- Endless track for one side of a pool cleaner; it drives the machine and turns two lower wheels.
- Datum: floor, midway between the lower axles; (rear,up) in mm.
- Wheels: R51.5 at (19,127), 32 teeth, driving; R25 at (±77.5,31), 16 teeth each. Teeth are 2.8 mm high and taper from 3.3 to 2.6 mm.
- Across the track, from its middle: wheels reach ±14. The driving wheel has a 2.5 mm flange at its inner face, the lower wheels one at their outer face. A fixed plate stands 18.5 inward.
- No tensioner; it must go on by hand.
- Pull: 15 N in normal running, 73 N if jammed.
- Must grip wet tiles and vinyl without marking them. Chlorine, sun, sand.
- 40,000 a year.

The axles are 31 mm up and the wheels R25, so 6 mm is left under them: a 3.35 mm band, tread ribs 2.5 mm high and the 0.15 mm parting seam that runs over them.

EPDM withstands chlorine and sun, and grips when wet. The track is pressed and cured as a closed loop, because a joint would be its weakest place.

- With no tensioner, the loop itself must pull. It is moulded 1% short, so each wheel draws its corner out by 1.4 mm and the band holds about 8 N.
- Sixty inner lugs, 2.5 mm high, take the wheel teeth at a pitch of 10.4 mm once stretched.
- The lugs are 22 mm wide and run 0.5 mm clear of the flanges. The driving wheel's flange guides them on one side, the lower wheels' on the other.
- The band is 36 mm wide, 0.5 mm off the plate. A jam gives 73 / (36 × 3.35) = 0.6 MPa, which won't tear it, but it will stretch and may climb the teeth. That needs a test.
- Seventy-five ribs cross the tread.

The part in CadQuery (millimetres):

```python
"""Track."""

import math
import cadquery as cq


def polar(centre, radius, angle):
    return centre + cq.Vector(radius * math.cos(math.radians(angle)), radius * math.sin(math.radians(angle)))


def heading(start, end):
    return math.degrees(math.atan2(end.y - start.y, end.x - start.x))


def corner(a, b, opposite):
    """The angle between the sides a and b of a triangle."""
    return math.degrees(math.acos((a * a + b * b - opposite * opposite) / (2 * a * b)))


AXLE_HEIGHT = 31
WHEELBASE = 155
FRONT, REAR = cq.Vector(-WHEELBASE / 2, AXLE_HEIGHT), cq.Vector(WHEELBASE / 2, AXLE_HEIGHT)
TOP = cq.Vector(19, 127)
LOWER_R, TOP_R = 25, 51.5
TRACK_WIDTH = 36
BAND = 3.5
RIBS, RIB_HEIGHT, RIB_ROOT, RIB_TIP = 75, 2.5, 6, 4.8
TREAD_SEAM = (0.15, 0.5)  # height and width of the parting seam along the tread
TRACK_STRETCH = 1.4  # each wheel pulls its corner of the moulded loop out by so much: 1% of its length, 8 N in the band
PITCH_LINE = 1.5  # above the track's inner face
LUG_HEIGHT, LUG_ROOT, LUG_TIP, LUG_WIDTH = 2.5, 6.4, 4.6, 22  # lugs inside the track
TOP_TEETH = 32
TURBINE = cq.Vector(10, 78)
MODULE = 1
PINION_Z = 14
WHEEL_Z = 56
RING_Z = 90
WHEEL_SPAN = MODULE * (PINION_Z + WHEEL_Z) / 2
FORWARD = heading(TURBINE, TOP) - corner((TOP - TURBINE).Length, WHEEL_SPAN, MODULE * (RING_Z - PINION_Z) / 2)
SWING_AXIS = polar(TURBINE, WHEEL_SPAN, FORWARD)
ORIGIN = cq.Vector(0, 0)


def wrap(circles, grow=0):
    """Arcs and straights round circles (centre, radius) that are listed anticlockwise."""
    count = len(circles)
    normals = [heading(a, b) - math.degrees(math.acos((p - q) / (b - a).Length)) for (a, p), (b, q) in zip(circles, circles[1:] + circles[:1])]
    edges = []
    for k, (centre, radius) in enumerate(circles):
        start, end = normals[k - 1], normals[k]
        following, its_radius = circles[(k + 1) % count]
        edges.append(cq.Edge.makeThreePointArc(*(polar(centre, radius + grow, a) for a in (start, start + (end - start) % 360 / 2, end))))
        edges.append(cq.Edge.makeLine(polar(centre, radius + grow, end), polar(following, its_radius + grow, end)))
    return edges


def hull(circles, grow=0):
    return cq.Wire.assembleEdges(wrap(circles, grow))


def meshed(driver, turn, teeth, driven, its_teeth):
    """The angle at which a gear stands in the teeth of a driver that stands at turn."""
    line = heading(driver, driven)
    return line + 180 + (180 - (turn - line) * teeth) / its_teeth


SWING_TURN = meshed(TURBINE, 0, PINION_Z, SWING_AXIS, WHEEL_Z)
TOP_TURN = heading(TOP, SWING_AXIS) + (SWING_TURN - heading(TOP, SWING_AXIS)) * PINION_Z / RING_Z
LOOP = [
    (TOP - cq.Vector(0, TRACK_STRETCH), TOP_R),
    (FRONT + cq.Vector(TRACK_STRETCH, 0), LOWER_R),
    (REAR - cq.Vector(TRACK_STRETCH, 0), LOWER_R),
]


def stations(height, count, first=0):
    """Even places round the track at a height above its inner face, with y pointing outward."""
    edges = wrap(LOOP, height)
    length, places = sum(e.Length() for e in edges), []
    for k in range(count):
        run = (first + k * length / count) % length
        for edge in edges:
            if run <= edge.Length():
                part = run / edge.Length()
                way = heading(ORIGIN, edge.tangentAt(part))
                places.append(cq.Location(edge.positionAt(part), cq.Vector(0, 0, 1), way + 180))
                break
            run -= edge.Length()
    return places


PITCH_PATH = wrap(LOOP, PITCH_LINE)
LUG_PITCH = 2 * math.pi * (TOP_R + PITCH_LINE) / TOP_TEETH
FIRST_LUG = ((TOP_TURN - heading(TOP, PITCH_PATH[0].positionAt(0))) * TOP_TEETH / 360 % 1 + 5.5) * LUG_PITCH
FITTED_PATH = wrap([(TOP, TOP_R), (FRONT, LOWER_R), (REAR, LOWER_R)], PITCH_LINE)  # stretched on its wheels, the track has their pitch
LUGS = stations(PITCH_LINE, round(sum(e.Length() for e in FITTED_PATH) / LUG_PITCH), FIRST_LUG)


def block(inner, outer, low, high):
    """The outline of a rib or lug: inner wide at low, outer wide at high, both measured outward from its place."""
    return [(-inner / 2, low), (inner / 2, low), (outer / 2, high), (-outer / 2, high), (-inner / 2, low)]


def across(sketch, width):
    """A sketch extruded to a width about the track's middle."""
    return cq.Workplane("XY", origin=(0, 0, -width / 2)).placeSketch(sketch).extrude(width)


def tread(sunk):
    """The section of the band with its ribs, its outside sunk by so much."""
    return (
        cq.Sketch()
        .face(hull(LOOP, BAND - sunk))
        .push(stations(BAND, RIBS))
        .polygon(block(RIB_ROOT - 2 * sunk, RIB_TIP - 2 * sunk, -0.5, RIB_HEIGHT))
        .reset()
        .clean()
        .face(hull(LOOP, BAND + RIB_HEIGHT - sunk), mode="i")
        .face(hull(LOOP), mode="s")
        .clean()
    )


def make_track():
    """It is drawn as moulded, 1% short, so it lies in its three wheels by what they stretch it."""
    seam, seam_width = TREAD_SEAM
    track = across(tread(seam), TRACK_WIDTH).union(across(tread(0), seam_width))
    # The lugs take the wheels' teeth and run between their flanges
    lugs = (
        cq.Sketch()
        .push(LUGS)
        .polygon(block(LUG_TIP, LUG_ROOT + 0.2, -PITCH_LINE - LUG_HEIGHT, 0.2 - PITCH_LINE))
        .reset()
    )
    return track.union(across(lugs, LUG_WIDTH))


result = make_track()
```
